- The dish on which samples stand in an analytical balance; lifted off by hand for washing.
- Vessels have flat bases up to 70 mm across and weigh up to 220 g with their contents. A hand may press with 50 N.
- It rests, unfastened, on a disc 79.6 mm across with a 1.9 mm high edge, bevelled 0.4 mm at the top. Datum: the disc's top face.
- The chamber floor is 9.9 mm below the datum, and the disc sinks 2.5 mm under overload. Nothing of the pan may touch the floor.
- Some samples are magnetic; many are corrosive.
- Its weight hangs on the measuring cell, so keep it light.
- Make 3,000 a year.

Corrosive samples and steel ones call for a metal that neither rusts nor attracts, so the pan is 316 stainless. The disc beneath carries the load almost to the edge, which lets the sheet be only 0.6 mm thick; the pan then weighs about 31 g.

It is an upturned shallow dish, blanked, drawn in one stroke and polished. The rim is 84 mm across and 5.5 mm deep. Hanging over the disc's edge, it centres the pan without a fastener and stiffens the thin sheet. The wall flares by 10°, so the pan drops on easily.

The outer corner radius is 1.8 mm, three thicknesses, which the sheet can follow without tearing, and it wipes clean. That leaves a flat of 79 mm for the vessel. The rim ends 4.9 mm below the disc's top, so 2.5 mm of air remains when the pan is pushed right down.

The model, in FreeCAD:

```python
"""Pan. z = 0 is its top face, one sheet thickness (0.6) above the disc's top."""

from math import cos, radians, tan

import FreeCAD as App
import Part
from FreeCAD import Vector

PAN_D = 84
PAN_H = 5.5
PAN_T = 0.6
PAN_FLARE = 10


def slope(degrees):
    return tan(radians(degrees))


def pan_body(inset=0.0):
    rim = PAN_D / 2 - inset / cos(radians(PAN_FLARE))
    height = PAN_H - inset
    body = Part.makeCone(rim, rim - height * slope(PAN_FLARE), height, Vector(0, 0, -PAN_H))
    top_edge = max(body.Edges, key=lambda edge: edge.CenterOfMass.z)
    return body.makeFillet(3 * PAN_T - inset, [top_edge])


result = pan_body().cut(pan_body(PAN_T))
Part.show(result)
```
